Each of a picking robot's three shoulder drives needs a closed housing against cleaning jets at -10 to 50 °C, with a way out for condensate; 900 are needed a year. In mm, with z up from the robot's mounting face, the drive lies along -y at x = 160, z = -145: its reducer, up to 145 across, reaches from y = -57 to -178, its motor is 100 square from y = -178 to -426, with a plug out to x = 82, and its bracket plate fills y = -43 to -57 down to z = -239.7. M4 threads wait at z = -49 in lands at x = 5.4 and 254.6 (y = -220) and y = -458.6 (x = 130), and in the bracket's side at y = -50 (x = 253.4, z = -85; x = 249.7, z = -190). A 5 mm foam seal on faces at x = 9.3, x = 250.7 and y = -454.7, at z = -59.5, wants squeezing to 3.6, as does a second one round the bracket's sides and bottom from y = -38 to -43, on a step whose underside is at z = -236.4; the next arm swings in the vertical plane through the origin, 30° from -y toward -x, and needs 75 clear.

The cover is a deep open shell with no load but its own weight and water jets. At 900 a year I vacuum form it from ABS over a raised tool, with a 3 mm wall, 2° of draft and generous corner radii.

The rim follows the base's lip, so the inside face stands 3.6 mm off it and squeezes the foam. Near the bracket the inner side turns away by 30°, parallel to the next arm's plane and 79 mm from it. The second seal gets its 3.6 mm at the bracket's bottom and outer side, but not here: the bracket's step runs straight along y, so the gap opens from 4.1 mm at y = -38 to 7.0 mm at y = -43, and the 5 mm foam touches only along its front edge. Jets can get past it. This side of the step must be milled at 30° too, parallel to the cover and 3.6 mm off it.

The bottom falls from 243 mm at the bracket to 342 mm at the belly, which is deeper than the motor needs. An 8 mm hole at the lowest point takes a drain valve.

ABS grows more than aluminium: over the 412 mm along the drive between the furthest screws, 30 K makes 0.7 mm of difference. The five screw holes are therefore 5.5 mm for M4.

The model, in build123d:

```python
"""Motor cover."""

import functools
import math
from build123d import *

CLEAR = {3: 3.4, 4: 4.5, 5: 5.5, 6: 6.6, 8: 9, 12: 13.5}
COVER_IN, COVER_OUT = 2, 258
COVER_START, COVER_KNEE, COVER_END = 38, 155, 462
KNEE_ANGLE, KNEE_R = 30, 100  # the inner side turns away from the next arm
COVER_TOP = 38.5
NECK_DEPTH, NECK_R = 243, 25
BELLY_DEPTH, BELLY_R = 342, 116
BELLY_AT, BELLY_BLEND_R, BELLY_END_R = 315, 34, 136
COVER_WALL = 3
COVER_DRAFT = 2
COVER_SCREW_DROP = 49
COVER_SCREW_RUN = 220  # on each side
NECK_SCREW_DROPS = (85, 190)
FOAM = 5
DRAIN_AT, DRAIN_HOLE = (130, -318), 8  # the lowest point of the belly
BRACKET_FRONT, BRACKET_T = 34, 23
DOWN = (Align.CENTER, Align.CENTER, Align.MAX)
BRACKET_BACK = BRACKET_FRONT + BRACKET_T
NECK_SEAL_END = COVER_START + FOAM


def tan(degrees):
    return math.tan(math.radians(degrees))


def polar(radius, degrees):
    return radius * math.cos(math.radians(degrees)), radius * math.sin(math.radians(degrees))


def outline(points, plane=Plane.XY):
    """A closed outline through corners (x, y), or (x, y, radius) where they are rounded."""
    with BuildSketch(plane) as sketch:
        with BuildLine():
            Polyline([p[:2] for p in points], close=True)
        make_face()
        for x, y, radius in (p for p in points if len(p) > 2):
            fillet(sketch.vertices().sort_by_distance((x, y, 0))[0], radius)
    return sketch.sketch


def facing(point, normal):
    return Plane(point, z_dir=normal).location


def bored(mouths, d, depth, lead_in=0):
    """Holes with a flat floor, or through ones."""
    with Locations(*mouths):
        Cylinder(d / 2, depth, align=DOWN, mode=Mode.SUBTRACT)
        if lead_in:
            Cone(d / 2, d / 2 + lead_in, lead_in, align=DOWN, mode=Mode.SUBTRACT)


def lean(depth):
    """How far the cover's walls have drawn in at this depth."""
    return (depth - COVER_TOP) * tan(COVER_DRAFT)


def inner_side(run, inset):
    """x of the cover's inner side at its rim."""
    radius = KNEE_R - inset
    short = max(COVER_KNEE + KNEE_R * tan(KNEE_ANGLE / 2) - run, 0)
    on_arc = min(short, polar(radius, KNEE_ANGLE)[1])
    return COVER_IN + KNEE_R - math.sqrt(radius**2 - on_arc**2) + (short - on_arc) * tan(KNEE_ANGLE)


def keel(run, inset):
    """Depth of the cover's lowest line: flat under the reducer, then two arcs down to the belly."""
    length, drop = BELLY_AT - COVER_KNEE, BELLY_DEPTH - NECK_DEPTH
    radii = (length**2 + drop**2) / (2 * drop)
    blend, past = BELLY_BLEND_R + inset, max(run - COVER_KNEE, 0)
    if past < blend * length / radii:
        return NECK_DEPTH - inset + blend - math.sqrt(blend**2 - past**2)
    return BELLY_DEPTH - inset - (radii - blend) + math.sqrt((radii - blend) ** 2 - (length - past) ** 2)


def cover_corners(run, inset, top):
    """The cover's cross-section: (x, depth) at the rim and (x, depth, radius) at the bottom."""
    depth, inner, outer = keel(run, inset), inner_side(run, inset), COVER_OUT - inset
    radius = NECK_R - inset + (BELLY_R - NECK_R) * (depth + inset - NECK_DEPTH) / (BELLY_DEPTH - NECK_DEPTH)
    return [(inner + lean(top), top), (inner + lean(depth), depth, radius), (outer - lean(depth), depth, radius), (outer - lean(top), top)]


def cover_section(run, inset, top):
    return outline(cover_corners(run, inset, top), Plane((0, -run, 0), x_dir=(1, 0, 0), z_dir=(0, 1, 0)))


@functools.cache
def cover_form(inset=0, top=COVER_TOP, start=COVER_START):
    """The cover as a solid, or the room inside it."""
    blend_runs = range(COVER_KNEE - 30, BELLY_AT + 1, 10)
    end, bottom, under = COVER_END - inset, BELLY_DEPTH - inset, BELLY_DEPTH + 10
    with BuildPart() as form:
        side_view = [(-BELLY_AT, -top), (lean(top) - end, -top), (lean(bottom) - end, -bottom, BELLY_END_R - inset), (-BELLY_AT, -bottom)]
        extrude(outline(side_view, Plane.YZ), COVER_END, both=True)
        end_view = [(COVER_IN + inset + lean(z), -z) for z in (top, under)] + [(COVER_OUT - inset - lean(z), -z) for z in (under, top)]
        extrude(outline(end_view, Plane.XZ), 2 * COVER_END, both=True, mode=Mode.INTERSECT)
        sides = form.faces().sort_by(Axis.X)
        fillet([e for side in (sides[0], sides[-1]) for e in side.edges() if e.center().Z < -top - 1 and e.center().Y < -BELLY_AT - 1], BELLY_R - inset)
        loft([cover_section(run, inset, top) for run in blend_runs])
        loft([cover_section(run, inset, top) for run in (start, blend_runs[0])])
    return form.part


def lip_screw_seats():
    """Where the cover is screwed to the base's lip."""
    z, shift, dip = -COVER_SCREW_DROP, lean(COVER_SCREW_DROP), -tan(COVER_DRAFT)
    sides = [facing((x - side * shift, -COVER_SCREW_RUN, z), (side, 0, dip)) for x, side in ((COVER_OUT, 1), (COVER_IN, -1))]
    return sides + [facing(((COVER_IN + COVER_OUT) / 2, shift - COVER_END, z), (0, -1, dip))]


def neck_screw_seats():
    """Where the cover is screwed to the bracket's edge."""
    return [facing((COVER_OUT - lean(z), -(NECK_SEAL_END + BRACKET_BACK) / 2, -z), (1, 0, -tan(COVER_DRAFT))) for z in NECK_SCREW_DROPS]


DRAIN = Pos(*DRAIN_AT, -BELLY_DEPTH) * Rot(180, 0, 0)

with BuildPart() as cover:
    add(cover_form())
    add(cover_form(COVER_WALL, COVER_TOP - 10, COVER_START - 10), mode=Mode.SUBTRACT)
    bored([seat * Pos(0, 0, 1) for seat in lip_screw_seats() + neck_screw_seats()], CLEAR[5], COVER_WALL + 2)  # wide, so that the shell can grow
    bored([DRAIN * Pos(0, 0, 1)], DRAIN_HOLE, COVER_WALL + 2)

result = cover.part
```
